First gear on the motor of a small flapping toy. It turns at up to 47,700 rpm in runs of at most 25 seconds, greased.

- Motor shaft: 0.8 mm, knurled, standing 4 mm out of the motor's front face (the datum). The joint must need no glue.
- Driven wheel: acetal, 55 teeth, module 0.3, 20° pressure angle, profile shift −0.3. Its axis is 9.3 mm away, and its teeth lie 1.4 to 2.4 mm ahead of the datum and float 0.15 mm each way.
- Torque: 0.29 mNm rated, 1.5 mNm stalled.
- Room: 4.8 mm across and 7.3 mm long ahead of the datum.
- Quantity: 200,000 a year.

The centre distance settles the teeth: 2 × 9.3/0.3 = 62, less 55, leaves 7. The wheel's shift of −0.3 asks for +0.3 here, which also thickens the roots. It would leave the tips only 0.03 mm wide, so I cut them back by 0.03 mm, and a land of 0.09 mm remains.

It is moulded in PA6, which runs well against acetal. A stalled motor puts 1.5/1.05 = 1.4 N on a tooth.

The bore is 0.79 mm, so the knurl bites, and it is blind and 3 mm deep. Pressing to the bottom places the gear from 1.0 to 4.6 mm ahead of the motor, which covers the wheel with its float. The closed end takes the gate, clear of the teeth. Between bore and tooth root only 0.37 mm is left, so the press fit is to be tested.

The part in build123d (millimetres):

```python
"""Pinion. Its open end is z = 0, 1 mm ahead of the motor's front face; z runs away from the motor."""

import math
from build123d import *

MODULE, PRESSURE_ANGLE, BACKLASH = 0.3, 20, 0.03
PINION_TEETH = 7
SHIFT, TIP_CUT = 0.3, 0.1  # in modules
PINION_L, PINION_GRIP, PINION_BORE = 3.6, 3, 0.79  # it is pressed over the shaft's knurl to the bottom of its bore
MOUTH = 0.1


def polar(radius, degrees):
    return Vector(radius * math.cos(math.radians(degrees)), radius * math.sin(math.radians(degrees)))


def gear_outline(teeth, shift=0, phase=0):
    """A spur gear with a tooth at `phase`; arcs stand in for its involute flanks, and a positive shift has the tips cut back."""
    pressure = math.radians(PRESSURE_ANGLE)
    pitch = MODULE * teeth / 2
    base, root, tip = pitch * math.cos(pressure), pitch - MODULE * (1.25 - shift), pitch + MODULE * (1 + shift - (TIP_CUT if shift > 0 else 0))

    def half(radius):
        roll = math.acos(min(base / radius, 1))
        return math.degrees((math.pi / 2 + 2 * shift * math.tan(pressure) - BACKLASH / MODULE) / teeth + math.tan(pressure) - pressure - math.tan(roll) + roll)

    radii = (root, (max(root, base) + tip) / 2, tip)
    with BuildSketch(mode=Mode.PRIVATE) as gear:
        with BuildLine():
            for k in range(teeth):
                at = phase + 360 * k / teeth
                rise, fall = ([polar(r, at + way * half(r)) for r in radii] for way in (-1, 1))
                ThreePointArc(*rise)
                Line(rise[-1], fall[-1])
                ThreePointArc(*fall[::-1])
                Line(fall[0], polar(root, at + 360 / teeth - half(root)))
        make_face()
    return gear.sketch


def bore(diameter, depth):
    """A hole down from z = 0, with a chamfered mouth."""
    r = diameter / 2
    with BuildPart(mode=Mode.PRIVATE) as hole:
        with BuildSketch(Plane.XZ):
            Polygon((0, -depth), (r, -depth), (r, -MOUTH), (r + MOUTH, 0), (0, 0), align=None)
        revolve(axis=Axis.Z)
    return hole.part


def bore_up(diameter, depth):
    return bore(diameter, depth).mirror(Plane.XY)


count = PINION_TEETH
length = PINION_L
diameter = PINION_BORE
depth = PINION_GRIP

teeth = gear_outline(count, SHIFT)
with BuildPart() as gear:
    with BuildSketch():
        add(teeth)
    extrude(amount=length)
    add(bore_up(diameter, depth), mode=Mode.SUBTRACT)

result = gear.part
```
